Fourteen cables and hoses, up to 6 mm thick, rise through the hollow reducer of a robot's first axis and twist by 170° each way; this sleeve keeps them off the reducer's input, which spins at up to 4000 rpm. Measured from the reducer's output face, the input and its pulley have a Ø36 bore and end 76.5 mm below, the pulley's six M4 screw heads, Ø7 on a Ø45 circle, stand out of its end down to 80.5 mm, a fixed plate with a Ø48 hole begins 87.5 mm below, and the link screwed on above has a recess Ø59 × 3 deep, then a Ø55 hole up to 9 mm. The sleeve sits in grease mist, carries only the cables' rubbing, and 400 are needed a year.

Cables will slide on this bore for years, so I want a smooth plastic that needs no grease: acetal, turned from rod.

The tube is Ø34 outside and Ø30 inside. That leaves 1 mm all round to the spinning input, and the fourteen lines fill about a third of the bore. It reaches 84 mm down, and so ends 3.5 mm past the pulley's screw heads and 3.5 mm above the fixed plate. The heads spin only 2 mm outside the tube: one that reached 80 mm down would pass the pulley but end 0.5 mm short of them, and a cable that bulges out under its end could touch them.

A collar, Ø58.5 and 2.8 mm thick, lies in the link's 3 mm recess and is shut in when the link is screwed down, which saves any fastener. The neck above it, Ø54.8, centres the sleeve in the Ø55 hole and ends flush at 9 mm. Both mouths are bevelled, the upper one by 2 mm, where the cables turn away.

CAD program (CadQuery, mm):

```python
"""J1 sleeve."""

import cadquery as cq

WIDE_PLAY = 0.2
# lines a hollow reducer; its collar is shut in between output and link
d, bore, length, seat_d, seat_l, collar_d = 34, 30, 84, 55, 9, 59  # reaches past the heads of the pulley's screws
SLEEVE_COLLAR = 3

# Collar and neck; z = 0 lies on the reducer's output.
neck = seat_d - WIDE_PLAY
collar, high, top = collar_d - 0.5, SLEEVE_COLLAR - WIDE_PLAY, seat_l

# The half section, from points (diameter, z).
SLEEVE1_PROFILE = [
    (bore + 1.4, -length),
    (d, -length),
    (d, 0),
    (collar, 0),
    (collar, high),
    (neck, high),
    (neck, top - 1),
    (neck - 1, top),
    (bore + 4, top),
    (bore, top - 2),
    (bore, 0.7 - length),
]

result = (
    cq.Workplane("XZ")
    .polyline([(diameter / 2, z) for diameter, z in SLEEVE1_PROFILE])
    .close()
    .revolve(360, (0, 0, 0), (0, 1, 0))
)
```
